This is the upper half of a teaching robot's body cover, and its top is the cargo deck at z 150. Measure from the floor under the arm's axis, x forward. The lower half is 200 mm wide, starts at x -104 and meets it at z 75, with 3.4 mm holes at (228, ±89) and (-95, ±91.5). The body's front is at x 265; up to z 100 a separate nose cap forms it, from x 251, with a rim that slides 4 mm into the cover. A metal panel closes the rear across y ±82, up to z 124, and its two upper M3 screws need 4 mm holes for inserts at y ±73, z 108. The arm stands on 7.1 mm standoffs that rise to deck level at (-4, ±70), (70, -46) and (70, 2), from a metal seat that lies under the deck from x -70 to 104. A laser scanner's 65 mm head turns at (195, 0), z 96 to 116, and must see ahead and to both sides. Wheel mounts and switches fill the flanks from x -73 to 122, up to z 122. A pump holder is fixed at (-84, ±19). The deck carries a 1 kg tray centred at (183, 0). We need 100 a year.

The cover is 369 mm long with undercuts all round, and only 100 are needed, so it is sintered in PA12 with 2 mm walls and painted.

The scanner's view sets the form. An 18 mm slot, z 100 to 118, runs across the whole front from x 150, and the head rises through a 69 mm hole in the lip below. That leaves 115 mm of deck overhanging. I make it a hollow box 32 mm deep, with three 1.6 mm ribs joining its skins. It stays open at the rear, so loose powder can be emptied out.

The arm's standoffs pass through 8.1 mm holes and keep the arm off the nylon. In a plain deck they wouldn't surely do so: they end flush with it, with no clearance, while sintering can leave it 0.3 mm high and paint adds more. The arm would then be clamped on nylon, which creeps and lets its screws go slack. So the deck's top has a recess 0.5 mm deep and 156 mm square, centred on the arm's axis, under the arm's 154 mm foot; that leaves 0.2 mm for the paint, and 1.5 mm of wall. Side windows from x -80 to 130 clear the mounts and switches. Four 8 mm columns take thread-forming screws from below, and two bosses under the deck take the pump holder's. Marks 0.6 mm deep show where the tray goes.

The model, in CadQuery:

```python
"""Upper shell."""

import math
import cadquery as cq


def grid(xs, ys):
    return [(x, y) for x in xs for y in ys]


STANDOFF_HOLE = {3: 4.2, 4: 7.1}
PILOT = {2.2: 1.7, 2.9: 2.3}  # thread-forming screws in plastic
GAP = 0.3
BODY_REAR, BODY_FRONT, BODY_HALF, BELLY, DECK = -104, 265, 100, 15, 150
BODY_R, FRONT_R, BODY_WALL = 16, 6, 2
SEAM = 75  # the shell parts here, to close round the chassis
SLOT_X, SLOT_LOW, SLOT_HIGH, NOSE_X = 150, 100, 118, 251
WINDOW_LOW, WINDOW_HIGH, WINDOW_R, END_WINDOW_HALF, SIDE_WINDOW = 29, 124, 14, 82, (-80, 130)
PANEL_X, PANEL_SCREWS = -101, grid((-73, 73), (46, 108))
LOAD_MARK, LOAD_CROSS, LOAD_HALF, MARK_WIDE, MARK_DEEP = (183, 0), (8, 29), 74, 1.6, 0.6
LOAD_CORNER = 15
SHEET, BEND_R = 2, 3
TRAY_HALF = 93
SEAT_X = (-70, 104)
SEAT_LOW = 123
ARM_SCREWS = grid((-4,), (-70, 70)) + grid((70,), (-46, 2))
RECESS_HALF, RECESS_R, RECESS_DEEP = 78, 13, 0.5  # 1 mm clear all round the arm's foot
SEAM_SCREWS = grid((228,), (-89, 89)) + grid((-95,), (-91.5, 91.5))
SCANNER = (195, 0)
HOLDER_SCREWS = grid((-84,), (-19, 19))
SIDE, END = "XZ", "YZ"


def block(x0, x1, y0, y1, z0, z1):
    middle = ((x0 + x1) / 2, (y0 + y1) / 2, (z0 + z1) / 2)
    return cq.Workplane("XY").box(abs(x1 - x0), abs(y1 - y0), abs(z1 - z0)).translate(middle)


def rounds(d, start, end, at, on="XY"):
    return cq.Workplane(on).workplane(offset=start).pushPoints(at).circle(d / 2).extrude(end - start)


def prism(sketch, start, end, on="XY"):
    return cq.Workplane(on).workplane(offset=start).placeSketch(sketch).extrude(end - start)


def pane(x0, x1, y0, y1, r):
    return (
        cq.Sketch()
        .push([((x0 + x1) / 2, (y0 + y1) / 2)])
        .rect(x1 - x0, y1 - y0)
        .reset()
        .vertices()
        .fillet(r)
    )


NEAR, FAR = -1, 1
SIDES = (NEAR, FAR)


def nose_corner(side, r, inset, x):
    """What rounding takes off the nose's upper edge."""
    y, z = BODY_HALF - inset, SLOT_LOW - inset
    return (
        cq.Workplane(END)
        .workplane(offset=x)
        .moveTo(side * (y - r), z + 0.2)
        .threePointArc((side * (y - 0.28 * r), z - 0.28 * r), (side * (y + 0.2), z - r))
        .lineTo(side * (y + 0.5), z + 0.5)
        .close()
    )


def body_form(inset=0):
    body = (
        block(BODY_REAR + inset, BODY_FRONT - inset, inset - BODY_HALF, BODY_HALF - inset, BELLY + inset, DECK - inset)
        .edges("not >X")
        .fillet(BODY_R - inset)
        .faces(">X")
        .edges()
        .fillet(FRONT_R - inset)
    )
    gap, middle = SLOT_HIGH - SLOT_LOW, (SLOT_HIGH + SLOT_LOW) / 2
    slot_start, slot_end, wide = SLOT_X + gap / 2, BODY_FRONT + gap, gap + 2 * inset
    body = body.cut(
        cq.Workplane(SIDE, origin=((slot_start + slot_end) / 2, BODY_HALF + 1, middle))
        .slot2D(slot_end - slot_start + wide, wide)
        .extrude(2 * (BODY_HALF + 1))
    )
    body = (
        body.edges("|Y")
        .edges(cq.selectors.NearestToPointSelector((BODY_FRONT - inset, 0, SLOT_HIGH + inset)))
        .fillet(FRONT_R - 1 - inset)
    )
    for side in SIDES:
        small = nose_corner(side, 1.5, inset, SLOT_X + 10)
        full = nose_corner(side, BODY_R - inset, inset, SLOT_X + 34)
        body = body.cut(cq.Workplane(obj=cq.Solid.makeLoft([small.val(), full.val()], True)))
        body = body.cut(full.extrude(BODY_FRONT + 1 - (SLOT_X + 34)))
    return body.cut(block(NOSE_X + inset, BODY_FRONT + 1, -BODY_HALF - 1, BODY_HALF + 1, 0, middle))


def end_window(inset=0):
    return pane(inset - END_WINDOW_HALF, END_WINDOW_HALF - inset, WINDOW_LOW + inset, WINDOW_HIGH - inset, WINDOW_R - inset)


def side_window(inset=0):
    return pane(SIDE_WINDOW[0] + inset, SIDE_WINDOW[1] - inset, WINDOW_LOW + inset, WINDOW_HIGH - inset, WINDOW_R - inset)


def body_shell(form):
    shell = form.cut(body_form(BODY_WALL))
    for side in SIDES:
        middle = side * (BODY_HALF - 2.5)
        shell = shell.union(prism(side_window(-BODY_WALL), middle - 1.5, middle + 1.5, SIDE))
    shell = (
        shell.cut(prism(side_window(), -BODY_HALF - 1, BODY_HALF + 1, SIDE))
        .union(prism(end_window(-BODY_WALL), BODY_REAR + 1, PANEL_X + SHEET + 8, END))
        .cut(prism(end_window(), BODY_REAR - 1, PANEL_X + SHEET + 8, END))
    )
    for y, z in PANEL_SCREWS:
        shell = shell.union(
            block(PANEL_X + SHEET, PANEL_X + SHEET + 8, y - math.copysign(4.5, y), math.copysign(END_WINDOW_HALF + 1, y), z - 4.5, z + 4.5)
        )
    return shell.cut(rounds(4, PANEL_X + SHEET, PANEL_X + SHEET + 6, PANEL_SCREWS, END))


def load_marks():
    """A cross and four corners show where the load is set down."""
    plane = cq.Plane(origin=(*LOAD_MARK, DECK - MARK_DEEP))
    near, far = LOAD_CROSS
    long, short = 2 * LOAD_HALF, 2 * LOAD_HALF - LOAD_CORNER
    cross = (
        cq.Workplane(plane)
        .polarArray((near + far) / 2, 45, 360, 4)
        .slot2D(far - near + MARK_WIDE, MARK_WIDE)
        .extrude(MARK_DEEP)
    )
    along_x = (
        cq.Workplane(plane)
        .rarray(short, long, 2, 2)
        .slot2D(LOAD_CORNER + MARK_WIDE, MARK_WIDE)
        .extrude(MARK_DEEP)
    )
    along_y = (
        cq.Workplane(plane)
        .rarray(long, short, 2, 2)
        .slot2D(LOAD_CORNER + MARK_WIDE, MARK_WIDE, 90)
        .extrude(MARK_DEEP)
    )
    return cross.union(along_x).union(along_y)


form = body_form()
seat = pane(SHEET - TRAY_HALF - GAP, TRAY_HALF - SHEET + GAP, SEAT_LOW, DECK - BODY_WALL, BEND_R + SHEET)
recess = pane(-RECESS_HALF, RECESS_HALF, -RECESS_HALF, RECESS_HALF, RECESS_R)

p = (
    body_shell(form)
    .cut(block(BODY_REAR - 1, BODY_FRONT + 1, -BODY_HALF - 1, BODY_HALF + 1, 0, SEAM))
    .cut(prism(seat, SEAT_X[0] - 1, SEAT_X[1] + 1, END))
    .cut(rounds(69, SLOT_LOW - 5, SLOT_LOW + 1, [SCANNER]))  # the scanner's head
    .union(rounds(8, SEAM, SLOT_LOW - 3.5, SEAM_SCREWS))
)
for x, y in SEAM_SCREWS:
    p = p.union(block(x - 1, x + 1, y, math.copysign(BODY_HALF - 1, y), SEAM, SLOT_LOW - 12))
p = (
    p.intersect(form)
    .cut(rounds(PILOT[2.9], SEAM, SEAM + 10, SEAM_SCREWS))
    .union(rounds(8, DECK - 10, DECK - 1, HOLDER_SCREWS))
    .cut(rounds(PILOT[2.9], DECK - 8.5, DECK, HOLDER_SCREWS))
    .cut(rounds(STANDOFF_HOLE[4] + 1, DECK - 3, DECK, ARM_SCREWS))  # clear of the seat's standoffs, which carry the arm
    .cut(prism(recess, DECK - RECESS_DEEP, DECK))  # keeps the arm's foot off the nylon
    .cut(load_marks())
)
for y in (-40, 0, 40):  # ribs in the overhanging deck
    p = p.union(block(SLOT_X + 10, BODY_FRONT - 12, y - 0.8, y + 0.8, SLOT_HIGH + 1, DECK - 1))
    p = p.union(block(SEAT_X[1] + 3, SLOT_X + 10, y - 0.8, y + 0.8, DECK - 12, DECK - 1))

result = p
```
